A chain idler on a rover can be moved along a slot to tighten the chain, then is locked by an M10 screw. This part stands between the slotted wall and the idler's bearing and keeps the idler in line with the chain.
- Wall: 1 mm aluminium sheet on a 6 mm plate, yield 193 MPa, slot 11 mm wide.
- Bearing's inner ring: 18 mm outside, 10.2 mm bore; its near face must stand 16.2 mm from the wall.
- The idler's turning hub, 40 mm in diameter, begins 3 mm beyond that face.
- Clamp force 20 kN.
- The chain pushes the idler sideways with up to 1.9 kN, 25 mm from the wall.
- Needed: 24 a year.

Length and bore follow from the neighbours: 16.2 mm, and 10.5 mm to pass the M10 screw. What I choose is the outside diameter, and the slot decides it.

A bush as wide as the 18 mm ring, with 0.5 mm chamfers, would touch the wall on only 54 mm² beside the 11 mm slot. At 20 kN that is 370 MPa, and the sheet would yield. At 25 mm diameter 198 mm² remain, which gives 101 MPa. The wider foot also resists tipping better: the chain's moment is 1.9 kN × 25 mm = 48 N m, against about 20 kN × 12 mm = 240 N m from the clamp.

At the other end the ring presses on 168 mm² with 119 MPa, well within 6061's yield of about 275 MPa. The turning hub stays 3 mm clear. It is a plain tube turned from bar, the same both ways round.

The model, in CadQuery:

```python
"""Idler bush."""

import cadquery as cq

HALF_W = 230
COVER_T = 2
COVER_PLAY = 0.4  # gap on each side between the rover's cover and its hull
HULL_T = 2.5
HULL_X = HALF_W - COVER_T - COVER_PLAY
PLATE_T = 6
SPACER_L = 43
BUSH_D = 25
BUSH_BORE = 10.5
BEARING_BACK = 2.3
LONG_SLEEVE = 25
TOOTH_W = 7.2
IDLER_RING_L = 18
OUTER_W = HULL_X - HULL_T - PLATE_T  # inboard face of the outer drive plate
WALL_W = OUTER_W - SPACER_L  # the chain's side of the guard's wall, which lies on the inner plate
CHAIN_W = HULL_X + BEARING_BACK - LONG_SLEEVE - TOOTH_W / 2
BUSH_L = CHAIN_W - IDLER_RING_L / 2 - WALL_W
outside = BUSH_D
bore = BUSH_BORE
length = BUSH_L

result = (
    cq.Workplane("XY")
    .circle(outside / 2)
    .extrude(length)
    .edges("%CIRCLE")
    .chamfer(0.5)
    .faces(">Z")
    .workplane()
    .hole(bore)
)
```
